In a tractor-type gearbox with sliding gears, this gear engages the high range: fixed on a sliding hub, it moves 28 mm along the input shaft into mesh with a wheel on the next shaft. From the hub's collar face, the collar is 62 mm across from 0 to 5 mm, and a ground seat of 42.04 mm follows from 5 to 12 mm. The wheel has 27 teeth of module 3 at 20 degrees, pointed like a roof at both ends, lies 81 mm away and spans 0 to 12 mm in full mesh; the ratio is 1 to 1. The seat end meets the wheel first, and the driver shifts with the machine standing. The clutch limits the torque to 145 N m at up to 2,000 rpm, in oil, and 200 gears a year are needed.

A 1 to 1 ratio at 81 mm fixes 27 teeth of module 3 and a tip diameter of 87 mm. The gear is as wide as its mate, 12 mm. It is turned, hobbed and case-hardened in 16MnCr5, and its bore is ground.

The tooth force is 145 N m / 40.5 mm = 3.6 kN. The roofs on this gear's seat end and on the wheel's end at 0 mm each take 1.6 mm off the flanks at the pitch circle, which leaves 8.8 mm of useful width. With a form factor of 2.6, that is about 350 MPa at the root, which a case-hardened tooth bears.

The teeth are pointed on the seat end like a 120 degree roof, by a cutter that runs 3 mm deep along the middle of each gap, so that they slip into the wheel's gaps instead of stopping face to face.

The 42 mm bore is pressed on the seat with 0.04 mm of interference, but only over 7 mm. I don't trust that with the torque. Three holes for 5 mm spring pins, on a 26 mm radius, run on into the collar; each pin carries 1.9 kN. A 62.4 mm counterbore clears the collar, so only the seat centres the gear.

The model, in CadQuery:

```python
"""High gear. The hub's collar face, the brief's 0 mm, lies at z = 11, and the seat end at z = 23."""

import math
import cadquery as cq


def polar(radius, angle):
    return radius * math.cos(math.radians(angle)), radius * math.sin(math.radians(angle))


MODULE, COUNT, BACKLASH = 3, 27, 0.2
TIP = MODULE * (COUNT + 2)
ROOT = MODULE * (COUNT - 2.5)
PITCH = 360 / COUNT


def flank(low, high):
    """(radius, degrees from the tooth's middle) up a 20 degree involute."""
    pressure, pitch = math.radians(20), MODULE * COUNT / 2
    base = pitch * math.cos(pressure)
    thick = MODULE * math.pi / 2 - BACKLASH
    radii = [low, base, base + 0.42 * (high - base), high]
    rolls = [math.acos(min(1, base / r)) for r in radii]
    return [(r, math.degrees(thick / (2 * pitch) + math.tan(pressure) - pressure - math.tan(a) + a)) for r, a in zip(radii, rolls)]


FACE = 12
ROOF_ANGLE, ROOF_DEPTH = 120, 3  # teeth that slide into mesh are pointed like a roof on the end that meets
COLLAR, GEAR_SEAT = (62, 5), 42
GEAR_PIN, GEAR_PIN_R, GEAR_PINS = 5, 26, 3  # spring pins that carry the torque of a pressed gear
THIRD_Z = 11
MESH_LINE = 73  # heading from the countershaft to the input shaft
HIGH_TURN = (2 * MESH_LINE + 180 + 180 / COUNT) % PITCH
LEAD = 0.5

start, end = THIRD_Z, THIRD_Z + FACE
shoulder = start + COLLAR[1]
tip_r, collar_r, seat_r = TIP / 2, (COLLAR[0] + 0.4) / 2, GEAR_SEAT / 2


def tooth_outline():
    """The toothed outline; a tooth lies on +x."""
    side = flank(ROOT / 2 + 0.02 * MODULE, tip_r + 0.1)
    outline = cq.Workplane("XY", origin=(0, 0, start))
    for k in range(COUNT):
        up, down = [[polar(r, k * PITCH + way * a) for r, a in side] for way in (-1, 1)]
        outline = outline.lineTo(*up[0]) if k else outline.moveTo(*up[0])
        outline = (
            outline.lineTo(*up[1])
            .threePointArc(up[2], up[3])
            .lineTo(*down[3])
            .threePointArc(down[2], down[1])
            .lineTo(*down[0])
        )
    return outline.close()


def roof_cut():
    """What the cutter takes under the gear's end from a gap that lies on +x."""
    outer, inner = tip_r + 7, MODULE * COUNT / 2 - 2
    half = ROOF_DEPTH * math.tan(math.radians(ROOF_ANGLE / 2))
    plane = cq.Workplane("YZ", origin=(inner, 0, end))
    groove = plane.polyline([(-half, 0), (half, 0), (0, -ROOF_DEPTH)]).close().extrude(outer - inner)
    run_out = (
        cq.Workplane("YZ", origin=(inner, 0, end))
        .polyline([(0, 0), (half, 0), (0, -ROOF_DEPTH)])
        .close()
        .revolve(180, (0, 0), (0, 1))
    )
    return groove.union(run_out)


# (radius, z) round the half section
blank = (
    cq.Workplane("XZ")
    .polyline([
        (tip_r - LEAD, start),
        (tip_r, start + LEAD),
        (tip_r, end - LEAD),
        (tip_r - LEAD, end),
        (seat_r + LEAD, end),
        (seat_r, end - LEAD),
        (seat_r, shoulder + LEAD),
        (seat_r + LEAD, shoulder),
        (collar_r, shoulder),
        (collar_r, start + LEAD),
        (collar_r + LEAD, start),
    ])
    .close()
    .revolve(360, (0, 0), (0, 1))
)

piece = blank.intersect(tooth_outline().extrude(FACE))

cutter = roof_cut()
for k in range(COUNT):
    piece = piece.cut(cutter.rotate((0, 0, 0), (0, 0, 1), (k + 0.5) * PITCH))

pins = (
    cq.Workplane("XY", origin=(0, 0, start))
    .polarArray(GEAR_PIN_R, -HIGH_TURN, 360, GEAR_PINS)
    .circle(GEAR_PIN / 2)
    .extrude(FACE)
)

result = piece.cut(pins)
```
